With the transformer dead, an operator turns this part to choose one of five voltage taps. It also carries the lock that holds the chosen tap.

Datum: top of the cover on the shaft's axis.
- Shaft: shoulder at 90 up, above it a square of 13.7, 3.5 high, with an M6 thread and a washer of 18
- Travel: ±60° from the middle
- Stop pins: diameter 8, tops at 46 up, 44 from the axis and 87° to each side of the middle position; the part itself must meet them at ±60°
- Dial: top at 39 up. Two screw heads on it, diameter 8 and 3.1 high, lie 18 from the axis at ±90°
- Lock barrel: upright, 44 from the axis, shoulder at 45 up, spigot 12.1 across and 4 long
- Torque: 60 N on a rack at radius 36, so 2.2 N m
- Outdoors, bare hands or gloves
- 600 a year

The shaft's seat is at 90 and the lock's at 45, so the handle is a strip with two bends. I cut it by laser from S235, 4 thick and 32 wide, and zinc-plate it once the lock barrel is welded on.

The upper end is an eye with a hole 14 square. The shaft's square is 3.5 high, 0.5 less than the strip, so the washer clamps the strip and not the square.

The upright leg's inner face is 21.5 from the axis. At the ends of travel the dial's screw heads reach 18 cos 30° + 4 = 19.6 toward it, and clear it by about 2.

The foot runs 2 above the dial and has a 12.5 hole for the barrel, 44 out. Its edges are the stop faces. At 60° a stop pin stands 27° off the handle's middle line, so its near side is 44 sin 27° − 4 = 16 away, which is half the width of 32.

Left as the laser cuts a plain strip, it wouldn't be fit for bare hands: its edges would all be sharp, and the foot's two outer corners square, only 12 further out than the lock that the fingers lift. So those corners have a radius of 5, and the outer edges are broken by 0.5 on both faces, before the barrel is welded on. The stops keep their place: a pin meets the foot 44 cos 27° = 39 out, and the side runs straight to 51. Of the strip's thickness, 3 still bears on the pin.

CAD program (build123d, mm):

```python
"""Tap handle. A cranked strip: its eye sits on the shaft's square, its foot carries the lock over the dial."""

from build123d import *

SHAFT_TOP = 90
SHAFT_SQUARE = 14
HANDLE_W = 32
HANDLE_T = 4
HANDLE_LEG_R = 23.5
HANDLE_FOOT_Z = 41
HANDLE_REACH = 56
LOCK_R = 44
BARREL_HOLE = 12.5
FOOT_CORNER = 5  # beside the lock that bare fingers lift
EDGE = 0.5  # break of the outer edges


def bent_section(points, thickness, radius, plane):
    """A strip along a middle line, with that inside radius at each bend."""
    with BuildSketch(plane) as sketch:
        with BuildLine():
            FilletPolyline(points, radius=radius + thickness / 2)
        trace(line_width=thickness)
    return sketch.sketch


top, foot = SHAFT_TOP + HANDLE_T / 2, HANDLE_FOOT_Z + HANDLE_T / 2
with BuildPart() as piece:
    extrude(bent_section([(0, top), (-HANDLE_LEG_R, top), (-HANDLE_LEG_R, foot), (-HANDLE_REACH, foot)], HANDLE_T, HANDLE_T, Plane.XZ), HANDLE_W / 2, both=True)
    with Locations((0, 0, top)):
        Cylinder(HANDLE_W / 2, HANDLE_T)
        Box(SHAFT_SQUARE, SHAFT_SQUARE, HANDLE_T, mode=Mode.SUBTRACT)
    with Locations((-LOCK_R, 0, foot)):
        Hole(BARREL_HOLE / 2)
    fillet(piece.edges().filter_by(Axis.Z).group_by(Axis.X)[0], FOOT_CORNER)
    # From the foot's end, the break runs on along the smooth outline of both faces
    chamfer(piece.edges().filter_by(Axis.Y).group_by(Axis.X)[0], EDGE)

result = piece.part
```
